In a robot's turning pedestal, this part joins the casting to the waist reducer, and so carries the whole arm. The datum is the waist axis at the part's top face.

- Reducer: its flange, 138 mm across, lies on the top face; a 113 mm spigot passes down through. Twelve M6 screws come from above on a 125 mm circle, the first at 15°.
- Pedestal: rests on the same face at (±63, ±82), with M8 screws from below. It must come back to the same place after service.
- Motor stand on top: M6 from below at (3, −82) and (20, −82).
- Stop buffer underneath: M8 from above at (±45, 75.5).
- Zero pin: 6 mm, at (45, −62).
- Room inside the pedestal: 149 × 187 mm.
- Loads: 315 N m tipping, 150 N m about the axis.
- Yearly need: 100.

Reducer and pedestal both rest on the top face, so one facing cut makes them parallel. That suits a flat plate: 6061, 12 mm thick, cut by laser, then faced, bored and drilled. It measures 148 × 186 mm and fills the room with 0.5 mm to spare on each side.

The 113 mm bore goes right through and centres the reducer. The twelve M6 threads use the full 12 mm. Tipping loads the worst of them with 4 × 315 / (12 × 0.125) = 840 N. At the corners, two M8 screws share 315 / 0.126 = 2,500 N.

Screws in clearance holes don't locate a casting. Two opposite corner holes therefore have seats 12 mm across and 5.2 mm deep for hollow dowels that surround the screws. They take no extra room on a crowded plate. The pedestal's own seat at (−63, −82) is a slot, 1 mm longer toward the other seat, so that small errors in their distance don't make the dowels bind.

The 6 mm zero hole is reamed, since the axis's reference depends on it.

The part in OpenSCAD (millimetres):

```openscad
// Deck.

$fn = 96;
eps = 0.01;

LEAD_IN = 0.5;
SEAT_LEAD_IN = 0.4;
ZERO_PIN = 6;  // the waist is at zero when this pin passes through this part into its hole in the base below
M6 = 6;
M6_CLEAR = 6.6;
M8_CLEAR = 9;

// The hollow strain wave unit that sits in the deck
SPIGOT = 113;
BOLTS = 12;
BOLT_CIRCLE = 125;

WAIST_ZERO = [45, -62];
DECK = [148, 186, 12];
DECK_CORNER = 9;
DECK_SPOTS = [[63, 82], [-63, 82], [-63, -82], [63, -82]];
STAND_SPOTS = [[3, -82], [20, -82]];
DECK_BUSH = [12, 9, 10];  // two hollow dowels round the screws locate the pedestal
DECK_BUSH_SPOTS = [DECK_SPOTS[0], DECK_SPOTS[2]];
BUSH_SEAT = DECK_BUSH[2] / 2 + 0.2;
BUFFER_Y = 75.5;
BUFFER_SPOTS = [[-45, BUFFER_Y], [45, BUFFER_Y]];

function ring_of(pitch_d, count, start = 0) =
    [for (k = [0 : count - 1])
        let (t = start + 360 * k / count)
        pitch_d / 2 * [cos(t), sin(t)]];

// Holes right through the deck.
module drill(spots, d) {
    for (spot = spots)
        translate([spot[0], spot[1], -DECK[2] - eps])
            cylinder(d = d, h = DECK[2] + 2 * eps);
}

// A flat-bottomed bore, sunk into the top face, with its lead-in.
module bore(d, depth, lead_in = LEAD_IN, at = [0, 0]) {
    translate(at)
        rotate_extrude()
            polygon([
                [0, -depth],
                [d / 2, -depth],
                [d / 2, -lead_in],
                [d / 2 + lead_in, 0],
                [d / 2 + lead_in, eps],
                [0, eps]
            ]);
}

module deck_outline() {
    offset(r = DECK_CORNER)
        square([DECK[0] - 2 * DECK_CORNER, DECK[1] - 2 * DECK_CORNER], center = true);
}

module deck() {
    difference() {
        translate([0, 0, -DECK[2]])
            linear_extrude(height = DECK[2])
                deck_outline();

        bore(SPIGOT, DECK[2] + eps, $fn = 360);
        for (spot = DECK_BUSH_SPOTS)
            bore(DECK_BUSH[0], BUSH_SEAT, SEAT_LEAD_IN, spot);

        drill(DECK_SPOTS, M8_CLEAR);
        drill(STAND_SPOTS, M6_CLEAR);
        drill(ring_of(BOLT_CIRCLE, BOLTS, 180 / BOLTS), M6);  // tapped
        drill(BUFFER_SPOTS, M8_CLEAR);
        drill([WAIST_ZERO], ZERO_PIN);  // reamed
    }
}

deck();
```
